A vacuum pump takes its high voltage through a removable flange. This part joins that flange to a collar on the pump's wall. Distances run from its sealing face toward the pump.

- **Seal:** copper gasket, 21.25 x 16 x 2 mm. CF16 knife 18.3 mm across, tip 0.65 mm deep, outer flank 20°; the facing flange is alike, 0.3 mm away.
- **Bolt ring:** slides on from the pump's end. Bore 21.4 mm to 4.5 mm deep, then 19.1 mm.
- **Collar:** 19.1 mm socket from 32.7 to 38 mm, then a 16 mm bore. The tight joint is made from the pump's side.
- **Live metal on the axis:** 8.1 mm across, from 5.2 to 8.7 mm, at 7.7 kV. Keep 3.5 mm of vacuum round it.
- **Load:** 50 N sideways, 40.8 mm in front of the face.
- **Conditions:** 1e-11 mbar inside, 350 °C bake.
- **Making:** 1,500 a year; no face-grooving tool.

I make the knife edge and the tube behind it as one turned piece of 304, so there is no seam between them. The head is 21.3 mm across and the knife's outer flank runs out at its rim, where an ordinary tool can cut it.

The bore follows from the voltage. Live metal of 8.1 mm with 3.5 mm round it needs at least 15.1 mm. I take 16 mm, which leaves 3.95 mm and runs flush into the collar.

The stem is 19 mm outside, so its wall is 1.5 mm. A pull of 50 N acts 40.8 + 38 = 78.8 mm from the stem's end. That is 3.9 N·m, or 12 MPa in the tube.

The stem stands on the socket's floor at 38 mm, and the seam is welded there from the pump's side. The head's shoulder gives the bolt ring 1 mm of bearing all round. Its back edge tapers by 0.1 mm, since the ring can be only 0.05 mm off centre on the stem.

The part in OpenSCAD (millimetres):

```openscad
// Port neck.

$fn = 96;

// CF16
RECESS = 21.4;
KNIFE = 18.3;
TUBE = 19;
SEAT = 4.5;
LEAD = 0.1;

KNIFE_TIP = 0.65;
KNIFE_FLOOR = 1.2;
KNIFE_BACK = 0.2;
KNIFE_ANGLE = 20;
LEAD_L = 2;  // the taper that leads a bolt ring onto its insert
BODY_L = 117;
SEAT_PLAY = 0.1;
NECK_WALL = 1.5;
PORT_Y = -96.5;
STEM_BORE = TUBE - 2 * NECK_WALL;
STEM_L = -PORT_Y - BODY_L / 2;
eps = 0.01;

// The sealing face as [r, z], from the floor over the knife edge to the recess wall.
function knife_line() =
    let (root = KNIFE_TIP + (RECESS - KNIFE) / 2 * tan(KNIFE_ANGLE))
    [
        [KNIFE / 2 - KNIFE_BACK, -KNIFE_FLOOR],
        [KNIFE / 2, -KNIFE_TIP],
        [RECESS / 2, -root]
    ];

module barrel(d, z0, z1) {
    translate([0, 0, z0])
        cylinder(d = d, h = z1 - z0);
}

module knife_recess() {
    rotate_extrude()
        polygon(concat(
            [[0, eps], [0, -KNIFE_FLOOR]],
            knife_line(),
            [[RECESS / 2, eps]]
        ));
}

module head() {
    r = (RECESS - SEAT_PLAY) / 2;
    rotate_extrude()
        polygon([
            [0, -SEAT],
            [r - LEAD, -SEAT],
            [r, -SEAT + LEAD_L],
            [r, 0],
            [0, 0]
        ]);
}

// A head with the knife edge, and a stem of the tube's size behind it; the flange's face is z = 0.
module knife_insert(length) {
    difference() {
        union() {
            head();
            barrel(TUBE, -length, 0);
        }
        knife_recess();
    }
}

difference() {
    knife_insert(STEM_L);
    barrel(STEM_BORE, -STEM_L - 1, 1);
}
```
